We need the rod that joins a crank pin to the knee of a walking toy, 100,000 a year.

Put the origin on the crank pin, with z = 0 at the rod's middle plane. The pin is 3.2 mm, with a cheek at each end, so nothing can slide on from the end. The rod may use z = −1.6 to 2.5 there, with another rod below it. The knee pivot is 41.2 mm away along x. It is 5.4 mm across and runs from a face at z = −1.45 to a 7 mm flange that starts at z = 0.15 and is 0.9 mm thick.

In normal use the rod carries 5 N either way. If a child pulls a leg, it should come off the crank at about 10 N, undamaged, and go back on by hand. The joints run dry and turn slowly.

The cheeks mean that the rod must go on from the side, so its crank end is a snap clip that opens away from the knee. The mouth narrows to 2.4 mm before a 3.4 mm seat. A slit behind the seat lets the jaws spring. I estimate 35 MPa in them and a hold of about 10 N, both to be tested. ABS is springy enough for this and moulds cheaply in one piece.

The clip is 3.6 mm thick, wider than the rod, and offset towards +z to use the room on the pin. The knee eye has a 1.3 mm web on the pivot, with 0.2 mm of play, and a 7.4 mm recess that takes in the flange.

The bar is oval, 3.4 by 2.5 mm, with a crook 10 mm before the knee. At 10 N the crook's offset of some 4.9 mm adds 49 N·mm of bending, for about 19 MPa in all.

CAD program (build123d, mm):

```python
"""Lower rod."""

from math import atan2, cos, degrees, radians, sin, tan
from build123d import *

DRAFT = 0.6
EDGE = 0.4  # rounding of eyes and bosses
RUN = 0.2  # play of a moulded pivot
LEAD, SHORT_LEAD = 0.3, 0.2  # lead-in chamfers; the short one in thin eyes and beside narrow shoulders
TIE_SPREAD = 50
CRANK_RISE = 5.5
THROW = 3
CRANK_PIN_D = 3.2
THIGH = 27.5  # thigh and rear link
HORN, HORN_ANGLE = 29, 92  # hip to the top of the upper triangle
LINK = 2.6  # thickness of an eye
BIG_EYE_D = 10.4
CLIP_D, CLIP_THICK, CLIP_SLIT, CLIP_BARB = 7.8, 3.6, (8.5, 1.6), 0.4
CLIP_ROOT = 10
CLIP_END = 17
RECESS_D, EYE_WEB = 7.4, LINK / 2
BEND_BACK, BEND_OUT, BEND_R = 10, 5.5, 14  # the crook of the lower rod, from its knee end
PIVOT_D = 5.4


def polar(length, angle):
    return Vector(length * cos(radians(angle)), length * sin(radians(angle)))


def heading(a, b):
    return degrees(atan2(b.Y - a.Y, b.X - a.X))


def root(f, low, high):
    """Where f changes its sign between low and high."""
    for _ in range(50):
        middle = (low + high) / 2
        low, high = (middle, high) if f(middle) * f(low) > 0 else (low, middle)
    return low


O = Vector(0, 0)
HIP = Vector(TIE_SPREAD / 2, 0)
CRANK = Vector(0, CRANK_RISE)
TOP = polar(HORN, HORN_ANGLE)
CRANK_ANGLE = heading(CRANK, HIP + TOP) - 90
MAIN_THROW = polar(THROW, CRANK_ANGLE)
SWING = root(lambda a: (HIP + polar(THIGH, a - 90) - CRANK - MAIN_THROW).length - (HIP + polar(THIGH, -a - 90) - CRANK + MAIN_THROW).length, 0, 30)
KNEES = (HIP + polar(THIGH, SWING - 90), HIP + polar(THIGH, -SWING - 90))
MAIN_PINS = (CRANK + MAIN_THROW, CRANK - MAIN_THROW)
LOWER_ROD = (KNEES[0] - MAIN_PINS[0]).length
CROOK = Vector(LOWER_ROD - BEND_BACK, -BEND_OUT)


def post(at, d, z0, z1, draft=0.0, mode=Mode.ADD):
    """A round boss or hole of diameter d at z0 that narrows by the draft on its way to z1."""
    plane = Plane((at.X, at.Y, z0), x_dir=(1, 0, 0), z_dir=(0, 0, z1 - z0))
    height = abs(z1 - z0)
    with Locations(plane):
        if draft:
            Cone(d / 2, d / 2 - height * tan(radians(draft)), height, align=(Align.CENTER, Align.CENTER, Align.MIN), mode=mode)
        else:
            Cylinder(d / 2, height, align=(Align.CENTER, Align.CENTER, Align.MIN), mode=mode)


def bore(at, d, z0, z1, drafted=False):
    """A hole of diameter d at z0; a drafted one widens toward z1."""
    post(at, d, z0, z1, -DRAFT * drafted, Mode.SUBTRACT)


def mouth(at, d, z, way, size=LEAD):
    """The lead-in of a hole whose mouth is at z, and which runs in along way (1 or -1)."""
    post(at, d + 2 * size, z, z + way * size, 45, Mode.SUBTRACT)


def pivot_bore(at, z, way):
    """The bore of an eye whose web runs from z along way, and before it the recess for the flange."""
    bore(at, RECESS_D, z, z - way * LINK)
    bore(at, PIVOT_D + RUN, z, z + way * EYE_WEB)
    mouth(at, PIVOT_D + RUN, z, way, SHORT_LEAD)


def eye(at, d, z0, z1, both=True, draft=0.0):
    """A disc whose edge is rounded at z1, or on both faces."""
    with BuildPart() as disc:
        post(at, d, z0, z1, draft)
        fillet([e for e in disc.edges().filter_by(GeomType.CIRCLE) if both or abs(e.center().Z - z1) < 1e-6], EDGE)
    add(disc.part)


def jaw_gap(at, d, angle, reach, barb, slit):
    """The gap of a fork that snaps over a round of diameter d: seat, throat, lead-in, and a slit that lets the jaws spring."""
    throat = d / 2 - barb
    with BuildSketch() as gap:
        with Locations(Pos(at) * Rot(0, 0, angle)):
            Circle((d + RUN) / 2)
            Polygon((0, -throat), (0.5 * d, -throat), (reach + 1, -d / 2 - 0.6), (reach + 1, d / 2 + 0.6), (0.5 * d, throat), (0, throat), align=None)
            with Locations((-slit[0] / 2, 0)):
                SlotCenterToCenter(*slit)
    return gap.sketch


def crank_clip(side, end, angle=0.0):
    """The end of a rod that snaps over a crank pin, open toward -X. It is thicker than the rod, toward side (1, -1, or 0 for both)."""
    r, middle = CLIP_D / 2, side * (CLIP_THICK - LINK) / 2
    low, high = middle - CLIP_THICK / 2, middle + CLIP_THICK / 2
    with BuildPart() as clip:
        with BuildSketch() as jaws:
            Circle(r)
            Polygon((0, -r), (CLIP_ROOT, -r), (end, -1.3), (end, 1.3), (CLIP_ROOT, r), (0, r), align=None)
            fillet([v for v in jaws.vertices() if abs(v.X - CLIP_ROOT) < 1e-6], CLIP_D)
            add(jaw_gap(O, CRANK_PIN_D, 180, r, CLIP_BARB, CLIP_SLIT), mode=Mode.SUBTRACT)
        extrude(amount=CLIP_THICK, both=True)
        with BuildSketch(Plane.XZ):
            Polygon((-CLIP_D, low), (CLIP_ROOT, low), (end, -0.7), (end, 0.7), (CLIP_ROOT, high), (-CLIP_D, high), align=None)
        extrude(amount=CLIP_D, both=True, mode=Mode.INTERSECT)
    add(clip.part, rotation=(0, 0, angle))


def knee_eye(at):
    eye(at, BIG_EYE_D, -LINK / 2, LINK / 2)
    pivot_bore(at, 0, -1)


knee = Vector(LOWER_ROD, 0)
with BuildPart() as rod:
    with BuildLine() as path:
        FilletPolyline(CROOK.normalized() * CLIP_ROOT, CROOK, knee, radius=BEND_R)
    with BuildSketch(Plane(path.line @ 0, x_dir=(0, 0, 1), z_dir=path.line % 0)):
        Ellipse((LINK - 0.1) / 2, 1.7)
    sweep(path=path.line)
    crank_clip(1, CLIP_END, heading(O, CROOK))
    knee_eye(knee)

result = rod.part
```
